A technician pulls a rectifier out of its bay by this piece, with up to 50 N. The rectifier's front face has a 38 mm fan opening in its middle, which must stay as free as possible, and two lugs at its edges. The lugs' outer faces are 38 mm apart, 7 mm high, with an M2.5 thread in each at mid-height, 3.5 mm in front of the face. Fingers need about 18 mm behind the bar, whose front part will later be covered with a thin plastic grip. A release tab moves at the left, so nothing may pass 25 mm from the middle. 60,000 a year, indoors.

The fan sits right behind the hand, so the handle should be a thin strap rather than a moulded bow. A U of 1.5 x 7 mm stainless 304 shades only a narrow band of the opening.

Its legs stand 38 mm apart inside, to fit over the lugs, and each has a 2.7 mm hole for an M2.5 screw. The bar's outer face is 21 mm in front, which leaves 19.5 mm behind the steel and about 18 once a grip is on. If the corners gave no help, 50 N in the middle of the bar would cause 50 x 39.5 / 4 / 2.63 = 188 MPa, still below the yield of annealed 304.

A progressive die blanks, pierces and bends it at a radius of one thickness. Tumbling then takes off the burrs that a hand would feel.

The part in OpenSCAD (millimetres):

```openscad
/* Handle. */

$fn = 96;

STRAP_T = 1.5;
STRAP_W = 41;
STRAP_H = 7;
STRAP_L = 21;
STRAP_SCREW = -3.5;

eps = 0.01;

// A block reaching forward (-Y) from the rectifier's face at y = 0, its two far corners rounded.
// over extends it past that face and past its top and bottom, for use as a cutter.
module block(width, length, r, over = 0) {
    linear_extrude(height = STRAP_H + 2 * over, center = true)
        hull() {
            for (side = [-1, 1])
                translate([side * (width / 2 - r), r - length])
                    circle(r = r);
            translate([-width / 2, r - length])
                square([width, length - r + over]);
        }
}

module handle() {
    difference() {
        block(STRAP_W, STRAP_L, 2 * STRAP_T);
        block(STRAP_W - 2 * STRAP_T, STRAP_L - STRAP_T, STRAP_T, over = eps);
    }
}

module screws() {
    translate([0, STRAP_SCREW, 0])
        rotate([0, 90, 0])
            cylinder(d = 2.7, h = 2 * STRAP_W, center = true);
}

difference() {
    handle();
    screws();
}
```
